- Holds and cushions three motor leads where they leave a drone motor, so that a tug doesn't reach the soldered joints.
- Leads: side by side at 7 mm pitch, each in a sleeve of 5.7 mm diameter.
- Seat: a channel 24 mm wide, 7.4 mm high and 8 mm long, with the leads at mid-height. A flat plate closes one long side; a saddle forms the other three and is screwed down last.
- On the motor's side of the saddle there is free room 30 mm wide. The rotor passes 10.3 mm above the lead centres.
- Pull acts outward, away from the motor.
- Rain, dust, crop spray, -20 °C to the heat of the motor.
- 1,500 a year.

Grip has to come from squeeze, since the leads are round and smooth. The body is 8.5 mm high when free, so closing the channel to 7.4 mm presses it by 1.1 mm, or 13%. It is 23.4 mm wide, which leaves 0.3 mm a side; most of the displaced rubber has to bulge out at the ends. I estimate 85 N of grip a lead, to be tested.

The three holes are 5.5 mm, slightly tight on the sleeves. On the motor's side a lip 1.5 mm thick and 27 mm wide overlaps the saddle, so an outward pull presses it against metal. The lip stays flush on the plate's side, so that the body can lie flat on the plate.

Silicone stays soft at -20 °C and stands the motor's heat. It is moulded in a two-plate mould, with three pins for the holes.

The model, in FreeCAD:

```python
"""Grommet."""

import FreeCAD as App
import Part
from FreeCAD import Vector

LEAD_Z = 5.7
LEAD_PITCH = 7
CLAMP_T = 2
SADDLE_L = 8
CHANNEL_W, CHANNEL_H = 24, 2 * (LEAD_Z - CLAMP_T)  # shuts the grommet in on four sides
GROMMET_SQUEEZE, GROMMET_PLAY, GROMMET_HOLE, GROMMET_CORNER = 1.1, 0.3, 5.5, 0.5  # squeezed 13%: about 85 N of grip a lead
GROMMET_LIP = 1.5  # bears on the saddle under a pull


def rounded_box(width, depth, length, corner):
    box = Part.makeBox(width, depth, length, corner)
    upright = [e for e in box.Edges if e.BoundBox.ZLength > length / 2]
    return box.makeFillet(GROMMET_CORNER, upright)


height = CHANNEL_H + GROMMET_SQUEEZE
width = CHANNEL_W - 2 * GROMMET_PLAY
grommet = rounded_box(width, height, SADDLE_L, Vector(-width / 2, -height / 2, 0))
lip = rounded_box(
    CHANNEL_W + 2 * GROMMET_LIP,
    height + GROMMET_LIP,
    GROMMET_LIP,
    Vector(-CHANNEL_W / 2 - GROMMET_LIP, -height / 2, -GROMMET_LIP),
)
grommet = grommet.fuse(lip).removeSplitter()
for x in (-LEAD_PITCH, 0, LEAD_PITCH):
    hole = Part.makeCylinder(GROMMET_HOLE / 2, SADDLE_L + GROMMET_LIP + 2, Vector(x, 0, -GROMMET_LIP - 1))
    grommet = grommet.cut(hole)

result = grommet
Part.show(result)
```
